The front bearing of a servo motor, 62 mm outside, must be held in its cast flange against 98 N of rearward push, in 12,000 motors a year. Taking the bearing's rear face as datum, the flange's boss ends 0.15 mm in front of it and has four M4 holes on a 35 mm radius; the bearing may be up to 0.12 mm narrow, and its shield begins inside 53.2 mm diameter. The part is fitted from the rear, over a finished rotor 47.7 mm across, inside a 90.5 mm bore, and bobbins stand 3.5 mm behind the datum at radius 40.

A flat ring does this, pierced and blanked from S355 strip and zinc plated.

The hole is 55 mm. It passes the 47.7 mm rotor with 3.6 mm a side, stays off the bearing's shield and still laps the outer ring by 3.5 mm all round. The outside is 82 mm, which leaves 3.75 mm of metal beyond the 4.5 mm screw holes.

Since the bearing stands 0.15 mm proud of the boss, the screws bend the plate slightly and it always presses on the ring. With the narrowest bearing 0.03 mm of that is left. At 1.9 mm the plate is thin enough to give by this much, and it keeps 1.6 mm from the bobbins.

The part in FreeCAD (millimetres):

```python
"""Bearing retainer."""

import math
import FreeCAD as App
import Part
from FreeCAD import Vector

CLEARANCE = {2.5: 2.9, 3: 3.4, 4: 4.5, 5: 5.5}
OUTER_RING_STOP = 55
RETAINER_D = 82
RETAINER_T = 1.9
RETAINER_SCREW_R = 35
RETAINER_M = 4


def turned(point, degrees):
    c, s = math.cos(math.radians(degrees)), math.sin(math.radians(degrees))
    return point[0] * c - point[1] * s, point[0] * s + point[1] * c


def ring_of(point, count=4, start=0):
    return [turned(point, start + 360 / count * k) for k in range(count)]


RETAINER_SCREWS = ring_of((RETAINER_SCREW_R, 0))

plate = Part.makeCylinder(RETAINER_D / 2, RETAINER_T)
plate = plate.cut(Part.makeCylinder(OUTER_RING_STOP / 2, RETAINER_T))
for x, y in RETAINER_SCREWS:
    plate = plate.cut(Part.makeCylinder(CLEARANCE[RETAINER_M] / 2, RETAINER_T, Vector(x, y, 0)))

result = plate
Part.show(result)
```
